This seal keeps rain and dust out between the removable front wall of a field robot's cabinet, 730 mm wide and 617 mm high, and the frame behind it, across a gap of 1 mm. From the wall's lower edge, 45 mm high rails cross the full width at 25.5, 160.5 and 594.5 mm, 45 mm wide uprights stand 339.5 mm either side of the middle between the upper two, and between all three rails the side walls' 3 mm edges lie just outside those lines; nine M8 screws pass through where those three rails meet the uprights' lines and the middle line. The wall comes off for every battery change, and the seal must stay with it. Five a year are needed.

Closed-cell foam with an adhesive back does this: water can't soak through it, and it stays on the wall when that comes off. It is 1.5 mm thick when free and is squeezed to the 1 mm gap, a third, so it still presses where wall or frame is slightly uneven.

The outline is 729 x 616.5 mm. Two windows, 634 mm wide and 90 and 389 mm high, leave foam over the rails, the uprights and the edges of the side walls.

The nine holes are 8 mm, the size of the screws, so the foam hugs each one and no water follows the thread. They are tight, and the screws must be started with care. The gasket is laser-cut in one piece, so it has no joints at the corners.

The part in CadQuery (millimetres):

```python
"""Front gasket. x runs from the wall's middle and y up from the ground, so the wall's lower edge lies at y = 619."""

import cadquery as cq

RAIL = 45
SKIN = 3
DECK = 805
EDGE = SKIN + RAIL / 2
RAIL_PLAY = 0.5
FLOOR = -SKIN - 4 * RAIL
ROW = [-EDGE - k * RAIL for k in range(5)]
CAB_W, CAB_TOP = 730, 1240
CAB_LOW = DECK + FLOOR - SKIN
GASKET = 1
GASKET_FREE = 1.5
CAB_EAVES = CAB_TOP - SKIN - GASKET
CAB_X, CAB_ROW = CAB_W / 2 - EDGE, CAB_EAVES - RAIL / 2
LEVEL = [DECK + z for z in ROW]


def grid(xs, ys):
    return [(x, y) for x in xs for y in ys]


def oblong(x0, y0, x1, y1):
    return [(x0, y0), (x1, y0), (x1, y1), (x0, y1)]


CAB_XS = (-CAB_X, 0, CAB_X)
CAB_FRONT_SCREWS = grid(CAB_XS, (LEVEL[3], LEVEL[0], CAB_ROW))


def flat_plate(outline, thickness, *holes, windows=()):
    """A flat piece about its middle plane. outline: corners; each of holes: (diameter, centres)."""
    base = cq.Workplane("XY", origin=(0, 0, -thickness / 2))
    plate = base.polyline(outline).close().extrude(thickness)
    for window in windows:
        plate = plate.cut(base.polyline(window).close().extrude(thickness))
    for d, centres in holes:
        plate = plate.cut(base.pushPoints(centres).circle(d / 2).extrude(thickness))
    return plate


low = CAB_LOW
high = CAB_EAVES + RAIL_PLAY
rows = (LEVEL[3], LEVEL[0], CAB_ROW)
screws = CAB_FRONT_SCREWS

inner, outer = CAB_X - RAIL / 2, CAB_W / 2 - RAIL_PLAY
windows = [oblong(-inner, first + RAIL / 2, inner, second - RAIL / 2) for first, second in zip(rows, rows[1:])]

result = flat_plate(oblong(-outer, low + RAIL_PLAY, outer, high - RAIL_PLAY), GASKET_FREE, (8, screws), windows=windows)
```
